Between the steel nose of a combat robot and the inner ring of its weapon bearing there is a 25.5 mm gap on a fixed 30 mm shaft, which this piece must fill while it passes on a clamping force of 25 kN. Measured from the nose, a rotating seal for a 40 mm track runs from 16 to 23 mm, and the rotating hub that holds it begins at 16 mm. The nose is only 3 mm thick there and has a 34 mm hole; dust and metal chips are about, and two pieces are needed a year.

Two diameters do the two jobs. Next to the bearing, a 40 mm neck is the seal's track and carries the clamp: 25 kN over 545 mm² is 46 MPa, easy for C45.

The same neck set directly against the nose would bear on a rim only 3 mm wide round the 34 mm hole, at about 72 MPa. So the nose end widens to 62 mm, which brings that down to 13 MPa. This flange is 14 mm thick and stops 2 mm short of the rotating hub, so it also keeps chips thicker than that off the seal; dust and finer chips can still get in.

I turn and bore it from bar. The seal's track is then induction-hardened to about 55 HRC, since grit would score soft steel, and plunge-ground to Ra 0.2 to 0.8 µm, since turning marks can pump grease past the lip. The 30.1 mm bore slides over the shaft, and the neck's end is chamfered so that it enters the seal without cutting the lip. Zinc protects the rest, with the running surface masked.

CAD program (build123d, mm):

```python
"""Shaft spacer. Between a nose and a bearing cone; the seal runs on its neck."""

from build123d import *

LEAD_IN = 0.8
ROOT_R = 0.4
HALF_GAP = 125
SPACER_D = 62
SPACER_T = 14
SHAFT_D = 30
CONE_Z = 99.5
SEAL_D = 40


def outline(*corners, on=Plane.XY):
    """A polygon. A third number rounds that corner, or chamfers it if negative."""
    with BuildSketch(on) as shape:
        Polygon(*[corner[:2] for corner in corners], align=None)
        for x, y, *edge in corners:
            if edge:
                vertex = shape.vertices().sort_by_distance((x, y, 0))[0]
                fillet(vertex, edge[0]) if edge[0] > 0 else chamfer(vertex, -edge[0])
    return shape.sketch


def half_section(*corners):
    """Corners (radius, height) of a round piece."""
    return outline(*corners, on=Plane.XZ)


bore, length = SHAFT_D / 2 + 0.05, HALF_GAP - CONE_Z
with BuildPart() as spacer:
    revolve(half_section((bore, 0, -LEAD_IN), (SPACER_D / 2, 0, -LEAD_IN), (SPACER_D / 2, SPACER_T, -LEAD_IN), (SEAL_D / 2, SPACER_T, ROOT_R), (SEAL_D / 2, length, -LEAD_IN), (bore, length, -ROOT_R)), Axis.Z)

result = spacer.part
```
